Turning this screw sets locking pliers for filters of different sizes, and it then takes the clamping thrust. Distances are along its axis from the centre of the part it pushes, at the smallest setting, positive toward the user.

- It pushes a foot, 5 mm thick, rounded to a 6 mm ball radius, which rocks as the handles close. The foot must be able to back off 25 mm.
- It runs in a fixed M8 × 1.25 thread from 33 to 43 mm, and at least 8 mm must stay engaged.
- Ahead of that thread is a 12.2 mm bore, which guides the foot and takes all side load.
- Thrust: 5.7 kN.
- Turned by oily fingers against a light spring; the end must lie within 80 mm, for the length of the tool.
- Damp and salt. Yearly need: 20,000.

With side load taken elsewhere, this is a short column with a good seat. 5.7 kN on the M8 core of 33 mm² is about 175 MPa. Bolt steel 23MnB4 suits cold heading and thread rolling; it is then hardened to 38 HRC and phosphated, which holds oil.

The tip is cupped to a 6.2 mm radius, just over the foot's 6 mm, so the foot can rock in it. The cup is 5.2 mm across, and its 21 mm² see 270 MPa on average. The tip is reduced to 6 mm, so the full thread starts 2.2 mm behind the seat. With the foot backed off 25 mm, 9.8 mm of thread is still engaged.

From seat to knob is 45 mm, which puts the knob's face 8 mm behind the fixed thread at the smallest setting. The knob is 15 mm across, 7 mm long and knurled for oily fingers, with rounded edges.

The model, in CadQuery:

```python
"""Adjusting screw.

z = 0 is the knob's front face, 51 mm behind the foot's centre at the smallest setting; +Z points toward the user.
D and KNOB_X are places in the whole tool, measured from its jaw pivot.
"""

import math
import cadquery as cq

AXIS_Y = 5.3  # grip and screw
D = (82, AXIS_Y)  # centre of the link's foot
FOOT_R = 6
THREAD = 8
KNOB_D, KNOB_L, KNOB_R, KNOB_X = 15, 7, 1.5, 133  # knurled
TIP_D, TIP_L = 6, 1.2
CUP_D, CUP_R = 5.2, FOOT_R + 0.2  # seats the link's foot
CUP_DEPTH = CUP_R - math.sqrt(CUP_R**2 - (CUP_D / 2) ** 2)
SCREW_L = KNOB_X - D[0] - FOOT_R

tip, shoulder = -SCREW_L - CUP_DEPTH, TIP_L - SCREW_L
knob = cq.Workplane("XY").circle(KNOB_D / 2).extrude(KNOB_L).edges("%CIRCLE").fillet(KNOB_R)
screw = (
    cq.Workplane("XZ")
    .polyline([
        (0, tip), (TIP_D / 2, tip), (TIP_D / 2, shoulder),
        (THREAD / 2, shoulder + (THREAD - TIP_D) / 2), (THREAD / 2, 0), (0, 0),
    ])
    .close()
    .revolve(360, (0, 0), (0, 1))
)
cup = cq.Workplane("XY", origin=(0, 0, -SCREW_L - CUP_R)).sphere(CUP_R)

result = screw.union(knob).cut(cup)
```
